The front wall of a warehouse robot's chassis carries two wheels and the end of their drive shaft. Sizes in mm: y from the centre line, z above the rails.

- Wheel axles (17 spigot, M8): y ±237, z 65; each loaded with 650 N, 42 outside the wall.
- Shaft bearing 32 x 9, fitted from inside: y −141, z 265.
- Belt tensioner, M6: y −67.2, z 180.9.
- Corner posts, M5: y ±279.5, z 66, 176, 256, 366.
- Side plates, M5: y ±258, z 40, 120.
- Floor below z 27, M5: y ±65, ±200.
- Fuse tray above z 405, M5: y −196, −232.
- Buffers, M5: y ±220, z 235; battery strap, M5: y 62, 90, z 273.
- Circuit board, M4: y −102, −240, z 93, 217.
- Cable hole, 19: y 256, z 250.
- 1,000 a year, dry store.

Everything here bolts to one flat wall, so I take 10 mm 6061 plate, 572 x 378. The laser cuts outline and windows; the axle and bearing seats are then milled, as a laser cut is not true enough for them.

The wheels load the plate most. Each bends it with 650 N x 47 mm = 31 Nm, as the lever runs to the middle of the plate's thickness. Beside the largest window a strip 86 wide remains above the axle, less a countersunk hole of 11, and 30,550 / (75 x 10² / 6) = 24 MPa. The thickness of 10 gives room for the bearing seat, and for M5 threads in the bottom and top edges, for the floor and the fuse tray.

The axle spigots sit in bores 17 wide and 3 deep, with countersunk M8 screws from inside. The shaft's bearing has a 31.99 bore, 8.3 deep from the inside, behind a lip of 1.7 that stops it; a 26 mm opening lets the shaft through. Four windows save weight where nothing is attached.

CAD program (CadQuery, mm):

```python
"""Front bulkhead. Here x is the brief's -y, y is its z, and the outer face lies at z = 0, with the inside toward -z."""

from math import cos, radians, sin
import cadquery as cq

CLEAR = {5: 5.5, 8: 9}  # ISO 273
SEAT_32 = 31.99
FLOAT = 0.3
FLOOR_Z = 22
TRAY_T = 5
TOP_Z = 405
DECK_Z = FLOOR_Z + TRAY_T
PLATE_T = 10
FRAME_Y = 286
STRINGER_Y = 263
POST_Y = 273
POST_Z = (DECK_Z + TOP_Z) / 2
POST_WIDE = FRAME_Y - POST_Y
POST_MID = POST_Y + POST_WIDE / 2
POST_SCREWS = (-150, -40, 40, 150)
FOOT_SCREWS_Y = (-200, -65, 65, 200)
STRINGER_SCREWS_Z = (40, 120)
PADS = [(-220, 235), (220, 235)]
WHEEL_D = 130
AXLE_Z = WHEEL_D / 2
Y_AXLE = 237
SPIGOT = 3
Y_SHAFT = (-141, 265)
Y_IDLER = (-70, 183)
ECCENTRIC = 3.5
ECCENTRIC_ANGLE = -37  # the middle of a take-up of 7 mm of belt
SEAT_DEEP = 8
BATTERY_Y = 76
STRAP_SCREWS = [(BATTERY_Y + y, 273) for y in (-14, 14)]
BOX_SCREWS_Y = (-232, -196)
FAR_TRUNK = (256, 250)
CABLE_BUSH_D = 19
POWER_AT = (-171, 155)
POWER_HOLES = [(x, y) for x in (-69, 69) for y in (-62, 62)]

AXLES = [(-Y_AXLE, AXLE_Z), (Y_AXLE, AXLE_Z)]
OUTSIDE = cq.Workplane("XY")
# Seen from the inside, x is the brief's y.
INSIDE = cq.Workplane(cq.Plane(origin=(0, 0, -PLATE_T), xDir=(-1, 0, 0), normal=(0, 0, -1)))


def oblong(x0, x1, y0, y1, r):
    """A block as thick as the plate, with rounded corners."""
    return (
        cq.Workplane("XY", origin=((x0 + x1) / 2, (y0 + y1) / 2, -PLATE_T / 2))
        .box(x1 - x0, y1 - y0, PLATE_T)
        .edges("|Z")
        .fillet(r)
    )


def polar(r, angle, about=(0, 0)):
    return about[0] + r * cos(radians(angle)), about[1] + r * sin(radians(angle))


# The plate with its windows
plate = oblong(-FRAME_Y, FRAME_Y, DECK_Z, TOP_Z, 2)
for x0, x1, y0, y1 in ((-200, -45, 55, 240), (-25, 45, 125, 200), (-85, 85, 295, 385), (-250, -110, 295, 385)):
    plate = plate.cut(oblong(x0, x1, y0, y1, 15))

# The axle seats, and the seat of a 6002 bearing, open to the inside
plate = (
    plate.copyWorkplane(INSIDE)
    .pushPoints(AXLES)
    .cskHole(CLEAR[8], 2 * 1.12 * 8, 90)
    .pushPoints([Y_SHAFT])
    .cboreHole(26, SEAT_32, SEAT_DEEP + FLOAT)
    .copyWorkplane(OUTSIDE)
    .pushPoints(AXLES)
    .circle(17 / 2)
    .cutBlind(-SPIGOT)
)

# The holes for tensioner, cable, posts, side plates, pads, strap and power box
y, z = polar(ECCENTRIC, ECCENTRIC_ANGLE, Y_IDLER)
plate = (
    plate.copyWorkplane(OUTSIDE)
    .pushPoints([(-y, z)])
    .hole(6)
    .pushPoints([(-FAR_TRUNK[0], FAR_TRUNK[1])])
    .hole(CABLE_BUSH_D)
    .pushPoints([(s * POST_MID, POST_Z + z) for s in (-1, 1) for z in POST_SCREWS])
    .hole(CLEAR[5])
    .pushPoints([(s * (STRINGER_Y - PLATE_T / 2), z) for s in (-1, 1) for z in STRINGER_SCREWS_Z])
    .cskHole(CLEAR[5], 2 * 1.12 * 5, 90)
    .pushPoints(PADS + [(-y, z) for y, z in STRAP_SCREWS])
    .hole(5)
    .pushPoints([(x - POWER_AT[0], y + POWER_AT[1]) for x, y in POWER_HOLES])
    .hole(4)
)

# The screw holes in the lower and upper edges
plate = (
    plate.copyWorkplane(cq.Workplane("ZX", origin=(0, DECK_Z, 0)))
    .pushPoints([(-PLATE_T / 2, y) for y in FOOT_SCREWS_Y])
    .circle(5 / 2)
    .cutBlind(14)
    .copyWorkplane(cq.Workplane("ZX", origin=(0, TOP_Z, 0)))
    .pushPoints([(-PLATE_T / 2, -y) for y in BOX_SCREWS_Y])
    .circle(5 / 2)
    .cutBlind(-12)
)

# Chamfers at the mouths of the seats
result = (
    plate.edges("%CIRCLE")
    .filter(lambda e: round(2 * e.radius(), 2) in (17, SEAT_32) and round(e.Center().z, 2) in (0, -PLATE_T))
    .chamfer(0.4)
)
```
